A pool cleaner moves because a flexible tube chops its suction flow about six times a second, and that tube is the part wanted here. Measure from the housing's mouth, up the axis. The housing has a 34.6 mm bore at the mouth, at least 37 mm from 33 mm up, and at least 41 mm from 50 mm up. At the other end the tube joins a rigid pipe of 24 mm bore, whose soft cuff is 28.8 mm across from 136 to 151 mm and has a groove 0.4 mm deep at 144.5 mm. A ring of 31.6 mm bore, 5 mm long, goes round the outside there, from 142 mm. Suction is up to 0.3 bar, and also reaches the chamber between the housing and the tube. The flow must start at about 0.1 bar. Leaves and grit pass through. A season brings some five million cycles in chlorinated water, and the owner must be able to replace the part. Production is 40,000 a year.

The tube must open at 0.1 bar and flex for millions of cycles, so it is soft polyether TPU, 65 Shore A, with a 2.1 mm wall. Both ends are round. Between them it flattens to a slit 35 mm wide that stands 3 mm open at rest, 80 mm above the mouth.

A sharp crease at the slit's edges would crack first. Each edge therefore swells into a round fold, 2.8 mm in inside radius at its tip, which I expect to keep strain under 20%. Fatigue life is to be tested.

At the inlet, four ribs squeeze up to 0.6 mm into the housing's bore, and a 38 mm flange stops at its mouth. The tube is made 0.5 mm short, so its stretch keeps the flange seated. At the outlet, a bead fits the cuff's groove, and an outside groove takes the ring. Lengthwise ribs stop this end caving in.

It is injection moulded and stripped off two cores that meet in the waist. A ring gate fills it lengthwise, so no knit line lies in a fold.

The part in CadQuery (millimetres):

```python
"""Diaphragm. z runs up the axis from the flange's free face, 4 mm below the housing's mouth. A station is a height above that mouth plus 5 mm."""

import math
import cadquery as cq

MOUTH_STATION = 5
INLET_BORE_R = 17.3
DIAPHRAGM_WALL, DIAPHRAGM_BORE_R, DIAPHRAGM_FLANGE_R, DIAPHRAGM_FLANGE_L = 2.1, 14, 19, 4
SEAL_RIBS, SEAL_PITCH, SEAL_SQUEEZE, DIAPHRAGM_STRETCH = 4, 3.2, 0.6, 0.5
WAIST_START, WAIST_STEP = 33, 13  # station of the first section, and from one to the next
WAIST_BORES = [(14, 14, 14), (14.5, 12.4, 11), (15.8, 8.4, 6.3), (17, 3.8, 3.6), (17.4, 1.5, 2.8), (17, 3.2, 3.4), (15.3, 7.6, 5.8), (13, 11, 9.8), (12.1, 12.1, 12.1)]
OUTLET_R, OUTLET_END_STATION = 17, 156
STIFFENERS, STIFFENER_STATION, STIFFENER_PITCH, STIFFENER_T = 5, 102, 4.6, 1.6
RING_STATION, RING_L, RING_BORE_R = 147, 5, 15.8  # the ring only touches the stretched wall, and keeps the bead in the cuff's groove
PIPE_BORE_R = 12
PIPE_START_STATION = 142
CUFF_R = 14.4
CUFF_LIP = 1
CUFF_GROOVE = 0.4
CUFF_STRETCH = 0.15
DIAPHRAGM_STATION = MOUTH_STATION - DIAPHRAGM_FLANGE_L
WAIST_END = WAIST_START + WAIST_STEP * (len(WAIST_BORES) - 1)
CUFF_GROOVE_STATION = RING_STATION + RING_L / 2


def polar(radius, degrees, centre=(0, 0)):
    return centre[0] + radius * math.cos(math.radians(degrees)), centre[1] + radius * math.sin(math.radians(degrees))


def half_section(points, origin=0):
    """The outline of (radius, station) points, for a revolve about z. origin is the station of z = 0."""
    return cq.Workplane("XZ").polyline([(r, station - origin) for r, station in points]).close()


def waist_section(width, gap, fold_r, grow):
    """Points round one section of the diaphragm's bore, or grow outside it: two lips that swell into a round fold at each side."""
    def bore(degrees):
        x, y = polar(1, degrees)
        return cq.Vector(width * x, y * (gap + (math.sqrt(fold_r * width) - gap) * x ** 4), 0)

    up = cq.Vector(0, 0, 1)
    return [bore(a) + (bore(a + 1) - bore(a - 1)).normalized().cross(up) * grow for a in range(0, 360, 15)]


def waist(grow):
    """The diaphragm's flattened length: its bore, or with grow its skin."""
    sections = []
    for k, row in enumerate(WAIST_BORES):
        height = cq.Vector(0, 0, WAIST_START + k * WAIST_STEP - DIAPHRAGM_STATION)
        points = [p + height for p in waist_section(*row, grow)]
        edge = cq.Edge.makeSpline(points, periodic=True, parameters=list(range(len(points) + 1)))
        sections.append(cq.Wire.assembleEdges([edge]))
    return cq.Workplane(obj=cq.Solid.makeLoft(sections))


def cuff_groove(radius):
    """The cuff's groove, and the diaphragm's bead that lies in it: steep against pulling off, gentle for pushing on."""
    return [(radius - deep * CUFF_GROOVE, CUFF_GROOVE_STATION + up) for deep, up in ((0, -1.2), (1, -0.9), (1, -0.2), (0, 1.4))]


def make_diaphragm():
    root_r, rib_r, cuff_r = DIAPHRAGM_BORE_R + DIAPHRAGM_WALL + 0.15, INLET_BORE_R + SEAL_SQUEEZE, CUFF_R - CUFF_STRETCH
    diaphragm = waist(DIAPHRAGM_WALL)
    # Lengthwise ribs keep the outlet from caving in
    start, end = STIFFENER_STATION - DIAPHRAGM_STATION, WAIST_END - DIAPHRAGM_STATION
    for k in range(STIFFENERS):
        x = (k - (STIFFENERS - 1) / 2) * STIFFENER_PITCH
        height = math.sqrt((OUTLET_R - 0.8) ** 2 - (abs(x) + STIFFENER_T / 2) ** 2)
        stiffener = (
            cq.Workplane("YZ", origin=(x, 0, 0))
            .polyline([(-3, start), (3, start), (height, end - 12), (height, end + 2), (-height, end + 2), (-height, end - 12)])
            .close()
            .extrude(STIFFENER_T / 2, both=True)
        )
        diaphragm = diaphragm.union(stiffener)
    diaphragm = diaphragm.cut(waist(0))
    diaphragm = diaphragm.cut(cq.Workplane("XY", origin=(0, 0, end)).box(60, 60, 10, centered=(True, True, False)))
    # Inlet: ribs that seal in the housing, and a flange that is pulled against its mouth
    flange = [(DIAPHRAGM_BORE_R + 1.2, DIAPHRAGM_STATION), (DIAPHRAGM_FLANGE_R - 2, DIAPHRAGM_STATION), (DIAPHRAGM_FLANGE_R, MOUTH_STATION - 1.2), (DIAPHRAGM_FLANGE_R, MOUTH_STATION + DIAPHRAGM_STRETCH), (root_r, MOUTH_STATION + DIAPHRAGM_STRETCH)]
    ribs = [(r, MOUTH_STATION + k * SEAL_PITCH + up) for k in range(SEAL_RIBS) for r, up in ((root_r, 2.5), (rib_r, 2.7), (rib_r, 3.4), (root_r, 4.1))]
    bore = [(root_r, WAIST_START + 0.6), (DIAPHRAGM_BORE_R + 0.25, WAIST_START + 0.6), (DIAPHRAGM_BORE_R + 0.4, DIAPHRAGM_STATION + 1.5)]
    inlet = half_section(flange + ribs + bore, DIAPHRAGM_STATION).revolve(360, (0, 0, 0), (0, 1, 0))
    # Outlet: a groove for the ring outside, a bead for the cuff inside
    collar = [(PIPE_BORE_R + 0.5, WAIST_END - 0.8), (OUTLET_R - 1.5, WAIST_END - 0.8), (OUTLET_R, WAIST_END + 3)]
    groove = [(OUTLET_R, RING_STATION - 0.2), (RING_BORE_R - CUFF_STRETCH, RING_STATION - 0.1), (RING_BORE_R - CUFF_STRETCH, RING_STATION + RING_L + 0.1), (OUTLET_R, RING_STATION + RING_L + 0.2)]
    mouth = [(OUTLET_R, OUTLET_END_STATION - 2), (OUTLET_R - 1, OUTLET_END_STATION), (cuff_r + 0.4, OUTLET_END_STATION), (cuff_r, OUTLET_END_STATION - 1)]
    seat = [(cuff_r, PIPE_START_STATION - CUFF_LIP), (PIPE_BORE_R + 0.6, PIPE_START_STATION - CUFF_LIP - 0.1)]
    outlet = half_section(collar + groove + mouth + cuff_groove(cuff_r)[::-1] + seat, DIAPHRAGM_STATION).revolve(360, (0, 0, 0), (0, 1, 0))
    return diaphragm.union(inlet).union(outlet)


result = make_diaphragm()
```
